- Moving table that carries a shielded vial between a door and a needle, 150 mm apart.
- Datum: table centre; x along the travel, y across.
- Below: four rail carriages centred at x ±30, y ±42. Each has M3 threads on 15 (x) by 20 (y) mm, 3.5 mm deep.
- The drive's block comes up from below, with M4 threads at x -1.5 and 9.5, y -18. Peak force 120 N along x.
- On top: a flat-bottomed shield, 120 mm across, centred. With its contents it weighs 16 kg.
- Four plastic pegs, 14 mm across, keep the shield in place. They stand at x ±47.5, y ±47.5 on M5 screws that reach 7 mm below the table's top.
- Walls leave 67 mm from the centre at +y, and 71.5 mm at -y.
- Drips of radioactive solution, wiped off.
- 60 a year.

The shield needs a flat seat, yet most screws for the carriages and the drive go in from above, under it. So all heads are sunk, and that sets the thickness.

In 8 mm plate an M3 head takes a 3 mm counterbore and leaves 5 mm. An M3 x 8 screw then enters the carriage by 3 mm, short of the 3.5 mm limit. The two drive screws get counterbores 8 mm wide and 4 deep. The pegs' M5 threads go right through, and the screws use 7 mm of them, enough in aluminium.

Left open, eight of the counterbores couldn't be wiped clean. The four carriage screws at x ±37.5, y ±52 lie 64 mm from the centre, outside the shield, and drips would lodge round their sunk heads and in their sockets. The four at x ±22.5, y ±52 end only 0.1 mm inside its edge. Once the screws are tight, these eight counterbores are filled with silicone sealant, sockets too, and struck off flush, so that a wipe passes over them and the shield still sits flat. The sealant is a neutral-curing one, since the acetic kind corrodes the screws, and it sets before the shield goes on. To undo a screw, it is picked out of the socket.

A 130 mm square covers the carriages' screws, out to y ±52, and stays inside the room by 2 mm at +y and 6.5 mm at -y. The corners have a 10 mm radius.

6061-T6 keeps the moving plate to about 0.35 kg and needs no paint where it is wiped. The outline is laser-cut; the holes are drilled, counterbored and tapped on the mill.

The model, in CadQuery:

```python
"""Table."""

from math import cos, radians, sin
import cadquery as cq

PLATE = 8  # aluminium plate of the mechanisms
CLEAR = {3: 3.4, 4: 4.5, 5: 5.5, 6: 6.6}  # ISO 273, medium


def grid(across, along, at=(0, 0)):
    """The four corners of a hole pattern."""
    return [(at[0] + i * across / 2, at[1] + j * along / 2) for i in (-1, 1) for j in (-1, 1)]


def circle_of(count, radius, start=0):
    return [(radius * cos(radians(start + 360 * k / count)), radius * sin(radians(start + 360 * k / count))) for k in range(count)]


STOCK_SHIELD_D = 120
POT_GAUGE = 84
POT_WHEELBASE = 60
TABLE_W = 130
PEG_D = 14
PEGS = circle_of(4, STOCK_SHIELD_D / 2 + PEG_D / 2 + 0.15, 45)
NUT_AT = 4
NUT_STEM_Y = -18
NUT_BLOCK_SCREWS = [(-5.5, 0), (5.5, 0)]

POT_CARRIAGES = grid(POT_WHEELBASE, POT_GAUGE)
CARRIAGE_SCREWS = [p for at in POT_CARRIAGES for p in grid(15, 20, at)]
STEM_SLOT_AT = (NUT_AT, NUT_STEM_Y)  # middle of the drive's two screws

table = (
    cq.Workplane("XY")
    .rect(TABLE_W, TABLE_W)
    .extrude(-PLATE)
    .edges("|Z")
    .fillet(10)
    .faces(">Z")
    .workplane(origin=(0, 0, 0))
    .pushPoints(CARRIAGE_SCREWS)
    .cboreHole(CLEAR[3], 6.5, 3)  # the eight at y = +-52 are filled flush with silicone over their screws
    .pushPoints([(STEM_SLOT_AT[0] + x, STEM_SLOT_AT[1] + y) for x, y in NUT_BLOCK_SCREWS])
    .cboreHole(CLEAR[4], 8, 4)
    .pushPoints(PEGS)
    .hole(5)
)

result = table
```
